- Fixed to a lamp's tilt axle, this piece carries a handle that slides on and off, and houses its latch.
- Datum: the hub's outer face on the tilt axis; x outward, y up.
- Axle end: 12 mm round with flats 9 mm apart facing up and down, tip at x = 9.7, M4 cross thread at x = 6.2, reached from above.
- The hub is open, 35.5 mm across at its mouth, and must be covered. Parts inside reach x = -1.7.
- Latch: a 1.5 mm plate on a 2 mm cross pin at (5.5, -9.6), swinging in the middle plane. It rests against a stop 3.1 mm above the pin's centre. Beyond the axle's tip its arm reaches up into the button's stem, which swings it.
- A button's stem, 12 mm round with 9 mm flats, slides on the axis beyond the axle. Its 14.4 mm spring stands at x = 22.5.
- The handle must go on one way only, without wedging, and stay clear of the hub.
- Torque: 12 N·m. Room: 36 mm across. 16,000 a year.

The handle needs a taper and the latch a slot, both along the axis, which is also how a die-casting tool opens. Aluminium A380 is cast that way with 1° of draft, and the draft is the taper that frees the handle at once.

The key has a flange 25 mm wide on top and one of 22 mm below, so the handle can't go on upside down. Ribs at the sides guide it, and a pointed nose helps it find its way.

At the root a cap, 34.6 mm across and 2 mm thick, sits inside the hub's mouth with about 0.4 mm round it. Its outer face lies 0.4 mm beyond the hub, and there the handle stops.

The hole is broached to 9.1 by 12.1 mm right through: the axle fills the inner part, the button's stem slides in the outer. A countersunk M4 screw from above holds the seat.

The latch's slot is 1.75 mm wide at the root. Its roof is the latch's stop.

CAD program (CadQuery, mm):

```python
"""Grip seat. Screwed onto the axle's flats. It closes the hub, carries the grip, and houses catch and button.

x counts from the middle of the lamp's head, so the brief's datum, the hub's outer face, is at x = hub_end = 127.
"""

from math import radians, tan
import cadquery as cq

seam = 0.4
draft = 1
hub_x = 108
hub_length = 19
hub_end = hub_x + hub_length
tip_d = 12
flats = 9
axle_tip = 136.7
countersink_d = 9.6
grip_x = hub_end + seam
seat_top, seat_bottom, seat_side, seat_end = 11.2, -13, 11.2, 149.5
seat_bars = [(8.8, seat_top, 25), (-7, seat_top, 17), (-1.5, 1.5, 2 * seat_side), (seat_bottom, 0, 12), (seat_bottom, -10.8, 22)]
seat_hole, seat_hole_r, seat_hole_y = (flats + 0.1, tip_d + 0.1), 1.5, -0.05
cap_d, cap_t, cap_flat, seat_screw_x = 34.6, 2, 17, 133.2
cap_x = grip_x - cap_t
catch_pin = cq.Vector(132.5, -9.6)
catch_pin_d = 2
catch_t = 1.5
heel = cq.Vector(-4.1, 3.1)


def rod(r, x0, x1):
    """A cylinder on the tilt axis."""
    return cq.Workplane("YZ", origin=(x0, 0, 0)).circle(r).extrude(x1 - x0)


def seat_casting():
    """The seat without its holes: a cap for the hub, a tapered key with a pointed nose, and the catch's slot."""
    length, roof = seat_end - grip_x, catch_pin.y + heel.y
    section = cq.Sketch()
    for y0, y1, width in seat_bars:
        section = section.push([((y0 + y1) / 2, 0)]).rect(y1 - y0, width).reset()
    section = section.clean().vertices().fillet(0.6).reset()
    seat = cq.Workplane("YZ", origin=(grip_x, 0, 0)).placeSketch(section).extrude(length, taper=draft)

    nose = (
        cq.Workplane("XY")
        .polyline([(grip_x, 0), (seat_end, 0), (seat_end, 12), (seat_end - 7, 18), (grip_x, 18)])
        .close()
        .revolve(360, (0, 0, 0), (1, 0, 0))
    )
    seat = seat.intersect(nose)

    growth = 2 * length * tan(radians(draft))
    for x, y in ((grip_x, roof - 0.02), (axle_tip + 1, -2)):
        width = catch_t + 0.25 + 2 * (x - grip_x) * tan(radians(draft))
        slot = (
            cq.Workplane("YZ", origin=(x, y - 15 / 2, 0))
            .rect(15, width)
            .workplane(offset=length)
            .rect(15 + growth, width + growth)
            .loft(ruled=True)
        )
        seat = seat.cut(slot)

    seat = seat.union(rod(cap_d / 2, cap_x, grip_x))
    # the gate's flat
    gate = cq.Workplane("XY", origin=(cap_x, 0, cap_flat)).box(10, cap_d, 5, centered=(True, True, False))
    return seat.cut(gate)


axle_hole = (
    cq.Workplane("YZ", origin=(cap_x, seat_hole_y, 0))
    .rect(*seat_hole)
    .extrude(seat_end - cap_x)
    .edges("|X")
    .fillet(seat_hole_r)
)

seat_screw = (
    cq.Workplane("XY", origin=(seat_screw_x, seat_top - 0.1, 0))
    .polyline([
        (0, -8),
        (2.25, -8),
        (2.25, 2.25 - countersink_d / 2),
        (countersink_d / 2, 0),
        (countersink_d / 2, 8),
        (0, 8),
    ])
    .close()
    .revolve(360, (0, 0, 0), (0, 1, 0))
)

pin_hole = cq.Workplane("XY", origin=catch_pin.toTuple()).circle(catch_pin_d / 2).extrude(8, both=True)

result = seat_casting().cut(axle_hole).cut(seat_screw).cut(pin_hole)
```
